Between the handle and the crank of a hand-turned display engine sits one short shaft, which is also the crank's front journal. Distances run from the handle's outer face.

- Handle: 5 mm thick, with a 4.75 mm through seat. A 2 mm dowel crosses it at 2.5 mm, along the handle's arm.
- Bearing: reamed 6 mm hole from 5.2 to 10.3 mm.
- Crank disc: its back lies at 10.5 mm, with a 7 mm well whose floor is at 11.3 mm. From there a D-shaped socket, 5.82 mm and 4.82 mm over its flat, runs to 17.5 mm. The flat looks along the handle's arm.
- The shaft must hold handle and disc at this distance by itself.
- Torque 0.05 N m; a knock on the handle bends it with 705 N mm.
- 20 a year, indoors.

The knock decides the material. On a 4.7 mm end, 705 N mm gives 69 MPa, and printed PLA bears some 45 at best. With the 2 mm cross hole in the stretched side it rises to about 184 MPa. Aluminium 6061-T6 yields at 240 MPa or more, and turns easily on a bench lathe.

The journal is 5.8 mm, with 0.2 mm of play in its bearing. Two shoulders set the distances. The step from 4.7 to 5.8 mm stops the handle, and the end of the milled flat stops on the well's floor. The bearing's end float therefore comes from the shaft and not from how hard it was pushed.

The flat is 6 mm long, so the shaft ends 0.2 mm inside the socket. It lies on the same side as the mouth of the cross hole, and both are cut in one holding. Journal and seats are turned in one chucking.

The model, in CadQuery:

```python
"""Drive shaft. The front journal. Its thin end, at Z = 0, lies flush in the handle's face and takes the cross pin; its flat is keyed in the front disc."""

import cadquery as cq

MAIN_HOLE, MAIN_PLAY = 6, 0.2  # the front bearing, reamed for a turned journal; under a knock the thrust faces meet before it is prised
END_FLOAT = 0.4  # across the front wall, given by the drive shaft's shoulders
LEAD_IN = 0.3
SHAFT_D, SHAFT_OVER_FLAT = MAIN_HOLE - MAIN_PLAY, 4.8
END_SETBACK = 0.2  # a shaft stops on the shoulder of its flat, and ends that far inside a through socket
WALL_T = 3
RIB_LOW_T = 0.5
PAD_T = 0.3  # the thrust face on the ribs, as wide as the front disc: it also stops the shaft's tilt under a knock
HUB_L = 7
WELL_DEPTH = 0.8
HANDLE_T = 5
HANDLE_GAP = 1.5
SHAFT_END_D = 4.7
CROSS_PIN_D = 2
NOSE_L = HANDLE_GAP - END_FLOAT / 2
MAIN_L = NOSE_L + WALL_T + RIB_LOW_T + PAD_T
HUB_SOCKET = HUB_L - WELL_DEPTH
SHAFT_FLAT_L = HUB_SOCKET - END_SETBACK
SHAFT_L = HANDLE_T + MAIN_L + END_FLOAT + WELL_DEPTH + SHAFT_FLAT_L
CROSS_PIN_Z = HANDLE_T / 2

flat = cq.Workplane("XY", origin=(SHAFT_OVER_FLAT - SHAFT_D / 2, 0, SHAFT_L - SHAFT_FLAT_L)).box(
    SHAFT_D, SHAFT_D, SHAFT_FLAT_L, centered=(False, True, False)
)
shaft = (
    cq.Workplane("XY")
    .circle(SHAFT_END_D / 2)
    .extrude(HANDLE_T)
    .faces(">Z")
    .workplane()
    .circle(SHAFT_D / 2)
    .extrude(SHAFT_L - HANDLE_T)
    .faces("<Z or >Z")
    .edges()
    .chamfer(LEAD_IN)
    .cut(flat)
    .copyWorkplane(cq.Workplane("YZ", origin=(SHAFT_END_D / 2, 0, CROSS_PIN_Z)))
    .cskHole(CROSS_PIN_D, CROSS_PIN_D + 2 * LEAD_IN, 90, depth=SHAFT_D)
)

result = shaft
```
